Each pruner needs two identical grips, one per handle, so we need 200,000 hard grip bodies a year. The body joins a steel tang to a soft pad moulded on its outer side, where the hand presses with 300 N.

From the pivot, jaws shut toward +y and this handle on +x (mm): the tang starts at (14.6, −42.4), leans out 1.7° and is 100 long. It is 8.2 × 11, tapering to 5.4 × 7.6. On its inner edge are two barbs 0.8 proud, 5 long and 3 thick, starting 52 and 88 down. A lug 4 thick runs inward from the tang as far down as y −47. Above the tang the neck flares and can stop the grip.

The other handle mirrors this one about x 0, and fingers must not be pinched between them. On one side a latch loop parks against the inner edge near y −55. The grip must stay on when pulled, and rain must drain out.

Holding a tang without screws, and carrying a soft pad, suits polypropylene as the first shot of a two-shot moulding. It is tough enough to snap over the barbs.

The socket follows the tang's taper with 0.05 mm of squeeze on each side, so the grip pulls tight only at the end of its travel. It is 107 mm deep for a 100 mm tang, so the flared neck stops the grip, not the tang's tip. Two 3.6 by 5.6 mm windows in the inner spine catch the barbs, and a slot clears the lug. A 2.5 mm hole in the end steadies the long mould core and later drains water.

Under the pad the body steps down to a core 12.5 mm thick. A 4.5 mm fin stands out where the thumb horn will be, with a 3 mm hole through which the soft material locks. The price is a wall of about 0.8 mm beside the tang, 10 to 20 mm in from the mouth.

CAD program (FreeCAD, mm):

```python
"""Grip body."""

import FreeCAD as App
import Part
from FreeCAD import Vector
from math import copysign, cos, radians, sin, tan

FORGE_DRAFT, MOULD_DRAFT = 7, 2
SEAT_X = 15
NECK = [(30.3, -24.8, 14.5), (10.4, -9.6, 3), (4.6, -18.6, 3), (SEAT_X, -22.7, 2), (SEAT_X, -35.6, 6)]
LUG_END = -47
NECK_T, LUG_T = 11, 4
TANG_AT = (14.6, -42.4)
TANG_W = 8.2
TANG_LEAN = 1.7
TANG_TAPER = 0.8
THIN_FROM, THIN_ANGLE = 12, 1.1  # the tang's faces taper from 12 mm down
TANG = App.Placement(Vector(*TANG_AT, 0), App.Rotation(Vector(0, 0, 1), TANG_LEAN))
BARBS, BARB_L, BARB_H, BARB_T = (52, 88), 5, 0.8, 3  # snap into windows in the grip's spine
GRIP = [(9.5, -41.9, 1), (9.3, -48, 10), (7, -57, 30), (13.9, -152.4, 1.5), (26.3, -152.2, 7), (26.8, -131, 100),
        (21.2, -61.5, 15), (34, -54, 2), (32, -51, 2), (23.5, -48, 10), (21.4, -41, 1)]
CROWN = [(11, -43.4, 1), (10.6, -48.5, 10), (8.3, -57, 30), (14.9, -150.6, 1), (20.8, -150.3, 3), (20.3, -131, 100),
         (15.3, -60, 8), (18, -53.5, 2), (18.5, -50.5, 2), (19.3, -47, 4), (18.8, -43, 1.5)]
SPINE = [(8.3, -48, 0.8), (6.1, -56.5, 30), (12.4, -142, 30), (14, -151, 0.8), (16.5, -151, 0.8), (9, -57, 20),
         (11, -48, 0.8)]
SOFT_ZONE = [(40, -41, 0), (18, -49.5, 14), (14, -56.8, 2), (20, -149.3, 0.5), (40, -164, 0)]
CORE = [(9, -45, 5), (7, -57, 20), (10, -152, 5), (24, -152, 7), (24.2, -131, 60), (20, -59, 20),
        (21, -45, 5)]  # carries the soft pad
HORN_Y = -53.4
HORN_FIN = [(16, -49, 2), (16, -63, 2), (27.5, HORN_Y - 2.2, 1.2), (27.5, HORN_Y + 2.2, 1.2)]
KEY_AT, KEY_D = (23.5, -54.3), 3  # the soft pad locks through the fin
GRIP_T, SPINE_T, CORE_T, FIN_T = 15.5, 10, 12.5, 4.5
SOCKET_L, SOCKET_TIGHT, SLOT_PLAY = 107, 0.05, 0.3  # each side, on the tang and round lug and barb
SOCKET_MOUTH = [NECK[0], (8.5, -9.6, 3)]  # flares with the neck, which stops the grip
VENT_D = 2.5  # in the grip's end: steadies the mould's core, and drains the socket


def bends(corners):
    """Each corner's point and radius, with the directions of the lines into and out of it."""
    points = [Vector(x, y, 0) for x, y, _ in corners]
    ways = [(b - a).normalize() for a, b in zip(points, points[1:] + points[:1])]
    return list(zip(points, [c[2] for c in corners], ways[-1:] + ways[:-1], ways))


def outline(corners, z=0):
    """A closed path of lines from corner to corner, each corner rounded to its radius."""
    arcs = []
    for point, radius, into, out in bends(corners):
        point = point + Vector(0, 0, z)
        half = into.getAngle(out) / 2
        run = radius * tan(half)
        middle = point + (out - into).normalize() * (radius / cos(half) - radius)
        arcs.append((radius, point - into * run, middle, point + out * run))
    last = arcs[-1][3]
    edges = []
    for radius, start, middle, end in arcs:
        edges.append(Part.makeLine(last, start))
        if radius:
            edges.append(Part.Arc(start, middle, end).toShape())
        last = end
    return Part.Wire(edges)


def inset(corners, by):
    """The corners of a counterclockwise path moved inward, its arcs keeping their centres."""
    moved = []
    for point, radius, into, out in bends(corners):
        way = (into + out) * (by / (1 + into.dot(out)))
        moved.append((point.x - way.y, point.y + way.x, radius - copysign(by, into.cross(out).z)))
    return moved


def both_halves(half):
    """An upper half joined with its mirror image below."""
    return half.fuse(half.mirror(Vector(0, 0, 0), Vector(0, 0, 1)))


def drafted(corners, height, edge_r, angle=FORGE_DRAFT, roof=None):
    """What one die half forms: a face raised with draft, up to a sloping roof if it has one, its top edge rounded."""
    top = inset(corners, height * tan(radians(angle)))
    body = Part.makeLoft([outline(corners), outline(top, height)], True, True)
    if roof:
        above = Part.makeBox(400, 400, height, Vector(-200, -200, 0))
        above.Placement = roof
        body = body.cut(above)
    top_face = max(body.Faces, key=lambda face: face.CenterOfMass.z)
    return body.makeFillet(edge_r, top_face.Edges)


def tang_edge(along, side, tight=0):
    """A place on the tang's inner (-1) or outer (1) edge."""
    across = side * (TANG_W / 2 - tight - along * tan(radians(TANG_TAPER)))
    return TANG * App.Placement(Vector(across, -along, 0), App.Rotation())


def tang(neck, length, tight=0):
    """The upper half of a neck that runs on, without a step, into a straight tapered tang."""
    ends = (0, -1, 8), (length, -1, 2.5), (length, 1, 2.5), (0, 1, 16)
    corners = []
    for along, side, radius in ends:
        point = tang_edge(along, side, tight).Base
        corners.append((point.x, point.y, radius))
    roof = TANG * App.Placement(Vector(0, THIN_FROM, NECK_T / 2 - tight), App.Rotation(Vector(1, 0, 0), THIN_ANGLE))
    return drafted(neck + corners, NECK_T, 2, roof=roof)


def grip_skin():
    """The outside of a grip, hard body and soft pad together."""
    turns = [radians(a) for a in (4, 25, 46, 67, 88)]
    levels = []
    for t in turns:
        inward = (cos(turns[0]) - cos(t)) / (cos(turns[0]) - cos(turns[-1]))
        upward = (sin(t) - sin(turns[0])) / (sin(turns[-1]) - sin(turns[0]))
        corners = [tuple(a + (b - a) * inward for a, b in zip(*pair)) for pair in zip(GRIP, CROWN)]
        levels.append(outline(corners, upward * GRIP_T / 2))
    half = Part.makeLoft(levels, True, False, False, 8)
    return both_halves(half.fuse(drafted(SPINE, SPINE_T / 2, 0.5, MOULD_DRAFT)))


def soft_zone():
    """The room of the second shot: outside the seam, round the core and through its fin."""
    key = Part.makeCone(KEY_D / 2, KEY_D / 2 + FIN_T * tan(radians(MOULD_DRAFT)), FIN_T, Vector(*KEY_AT, 0))
    zone = Part.Face(outline(SOFT_ZONE, -GRIP_T)).extrude(Vector(0, 0, 2 * GRIP_T))
    zone = zone.cut(both_halves(drafted(CORE, CORE_T / 2, 4, MOULD_DRAFT)))
    zone = zone.cut(both_halves(drafted(HORN_FIN, FIN_T / 2, 1, MOULD_DRAFT)))
    return zone.fuse(both_halves(key))


def socket():
    """The room in a grip for the tang, with a slot for the lug and a vent at its end."""
    slot_t = LUG_T + 2 * SLOT_PLAY
    slot = Part.makeBox(TANG_W, 20, slot_t, Vector(TANG_AT[0] - TANG_W, LUG_END - SLOT_PLAY, -slot_t / 2))
    slot = slot.makeFillet(1, [edge for edge in slot.Edges if edge.BoundBox.XLength > TANG_W / 2])
    vent = Part.makeCone(VENT_D / 2 + 0.2, VENT_D / 2 - 0.2, 20)
    vent.Placement = TANG * App.Placement(Vector(0, 10 - SOCKET_L, 0), App.Rotation(Vector(1, 0, 0), 90))
    return both_halves(tang(SOCKET_MOUTH, SOCKET_L, SOCKET_TIGHT)).fuse(slot).fuse(vent)


def window(along):
    """The opening in the spine that takes a barb."""
    levels = []
    for height in (0, 30):
        spread = height * tan(radians(MOULD_DRAFT))
        x = BARB_T / 2 + SLOT_PLAY + spread
        y = BARB_L / 2 + SLOT_PLAY + spread
        radius = 0.5 + spread
        levels.append(outline([(-x, -y, radius), (x, -y, radius), (x, y, radius), (-x, y, radius)], height))
    opening = Part.makeLoft(levels, True, True)
    opening.Placement = tang_edge(along + BARB_L / 2, -1, BARB_H) * App.Placement(
        Vector(0, 0, 0), App.Rotation(Vector(0, 1, 0), -90)
    )
    return opening


result = grip_skin().cut(soft_zone()).cut(socket())
for barb in BARBS:
    result = result.cut(window(barb))
result = result.removeSplitter()
Part.show(result)
```
